We need the floor and long sides of an oil tank for an outdoor transformer, 500 a year. Datum: centre of the underside, x lengthwise.

- Outside faces: x = ±495, y = ±285. Flat plates 6 thick close both ends, between the sides.
- Corrugated walls of 1.5 steel lap the outside. Their lower edge is at z = 126, with a flat margin 10 high for an oil-tight joint.
- Two supports run across underneath, from |x| = 305 to 353.
- Core and coils, about 1,100 kg, stand at x = ±314, y = ±150. Four guide pins of 50 stand on the floor at x = ±314, y = ±221.
- Gussets reaching 75 inward prop the long sides at x = ±75, ±240 and ±390.

Oil presses with up to 35 kPa. Expect rain outside.

The job is a stiff, oil-tight tray with few seams. One 6 mm sheet of S235 is laser cut and both long sides are folded up, so the long bottom edges have no weld. The ends stay open for their plates, which avoids folded corners.

The feet stand almost over the supports, so pressure governs the floor. Between supports it spans about 610 × 570. As a plate resting on its edges it sees roughly 0.32 × 0.035 × 570² / 6² = 100 MPa, against a yield of 235.

The sides rise to 136, which uses the whole 10 mm flat margin of the walls as lap. The bends have a 6 mm inside radius, equal to the thickness. S235 welds readily to walls, pins and gussets, and is painted after welding.

The model, in build123d:

```python
"""Pan."""

from build123d import *

TANK_L, TANK_W = 990, 570  # over the outside faces
PAN_H, PAN_T, PAN_R = 136, 6, 6


def outline(points, plane=Plane.XY):
    """A closed outline; a third number rounds that corner."""
    with BuildSketch(plane) as sketch:
        Polygon(*[p[:2] for p in points], align=None)
        for u, v, radius in (p for p in points if len(p) == 3):
            fillet(sketch.vertices().sort_by_distance((u, v, 0))[0], radius)
    return sketch.sketch


def pan_section(inset):
    half, radius = TANK_W / 2 - inset, PAN_R + PAN_T - inset
    return outline([(-half, inset, radius), (half, inset, radius), (half, PAN_H), (-half, PAN_H)], Plane.YZ)


with BuildPart() as pan:
    extrude(pan_section(0), TANK_L / 2, both=True)
    extrude(pan_section(PAN_T), TANK_L / 2, both=True, mode=Mode.SUBTRACT)

result = pan.part
```
